Fingers lift a coffee press by this part, and a thumb pushes it down. It sits on top of a camping pot's lid, over flames. Heights are from its underside.

- A threaded hub joins it to the press rod. The hub is keyed by a hexagon 6 mm across flats, and its rivet grips a thickness of 0.6 mm. It stands 9 mm across inside, up to 6.4 mm.
- The user screws the knob on and off by hand, so it must not turn on the hub.
- A polished cap closes the top. It is 26 mm across inside, with its ceiling at 10.5 mm. Its skirt is rolled in afterwards to a 25.2 mm opening at 8.5 to 9 mm, and needs something to grip.
- The lid lies 1.1 mm below the underside, so fingers have to find a hold from the side.
- A push of 30 N leaves no dent.
- 30,000 a year, at low cost.

Plastic would burn here, and a turned solid knob costs more metal and machine time than a pressing. So the knob is a hollow cup of stainless 304, 0.6 mm thick to suit the hub's rivet, drawn in two steps.

The foot is a flat about 10 mm wide, just enough to seat the 9 mm hub. A hexagonal hole, 6.2 mm across flats, keys it against turning. From there the wall rises as a cone at 48°, which gives fingers a slope to pull on, since they can't reach under the foot.

Near the top the flank curves up to 77° but never quite upright. The rim therefore is the widest place, 25.9 mm across, and the cap's skirt, rolled in to 25.2 mm, catches below it. The rim ends at 10.4 mm, just under the cap's ceiling.

The model, in CadQuery:

```python
"""Knob."""

from math import cos, radians, sin
import cadquery as cq


def polar(r, angle):
    return cq.Vector(r * cos(radians(angle)), r * sin(radians(angle)))


STAKE_PLAY = 0.2  # of a neck in its punched hole, before it is riveted
HUB_AF = 6
HUB_GRIP = 0.6
KNOB_D = 27
KNOB_H = 11
KNOB_EDGE_R = 0.9
KNOB_FOOT_R, KNOB_SLOPE, KNOB_FLANK_R, KNOB_RIM_SLOPE = 1.2, 48, 12, 77
KNOB_T, CAP_T = HUB_GRIP, 0.5  # the knob is a hollow cup under a cap
KNOB_RIM = cq.Vector(KNOB_D / 2 - KNOB_EDGE_R, KNOB_H - KNOB_EDGE_R) + polar(KNOB_EDGE_R - CAP_T, 25)  # seated in the cap's corner


def on_bend(centre, radius, heading):
    """Point of a left-hand bend where the sheet runs along heading."""
    point = centre + polar(radius, heading - 90)
    return point.x, point.y


def hub_hole():
    """The hexagon that keys a hub."""
    return cq.Workplane("XY").polygon(6, (HUB_AF + STAKE_PLAY) / cos(radians(30)))


def knob_section():
    """Foot, straight cone, and the flank that curves up to the rim."""
    low, high = radians(KNOB_SLOPE), radians(KNOB_RIM_SLOPE)
    cone = (KNOB_RIM.y - KNOB_FOOT_R * (1 - cos(low)) - KNOB_FLANK_R * (cos(low) - cos(high))) / sin(low)
    foot = KNOB_RIM.x - KNOB_FOOT_R * sin(low) - cone * cos(low) - KNOB_FLANK_R * (sin(high) - sin(low))
    foot_centre = cq.Vector(foot, KNOB_FOOT_R)
    flank_centre = KNOB_RIM + polar(KNOB_FLANK_R, KNOB_RIM_SLOPE + 90)
    foot_in, flank_in = KNOB_FOOT_R - KNOB_T, KNOB_FLANK_R - KNOB_T
    foot_mid, flank_mid = KNOB_SLOPE / 2, (KNOB_SLOPE + KNOB_RIM_SLOPE) / 2
    return (
        cq.Workplane("XZ")
        .lineTo(foot, 0)
        .threePointArc(on_bend(foot_centre, KNOB_FOOT_R, foot_mid), on_bend(foot_centre, KNOB_FOOT_R, KNOB_SLOPE))
        .lineTo(*on_bend(flank_centre, KNOB_FLANK_R, KNOB_SLOPE))
        .threePointArc(on_bend(flank_centre, KNOB_FLANK_R, flank_mid), (KNOB_RIM.x, KNOB_RIM.y))
        .lineTo(*on_bend(flank_centre, flank_in, KNOB_RIM_SLOPE))
        .threePointArc(on_bend(flank_centre, flank_in, flank_mid), on_bend(flank_centre, flank_in, KNOB_SLOPE))
        .lineTo(*on_bend(foot_centre, foot_in, KNOB_SLOPE))
        .threePointArc(on_bend(foot_centre, foot_in, foot_mid), (foot, KNOB_T))
        .lineTo(0, KNOB_T)
        .close()
    )


knob = knob_section().revolve(360, (0, 0), (0, 1)).cut(hub_hole().extrude(KNOB_T))

result = knob
```
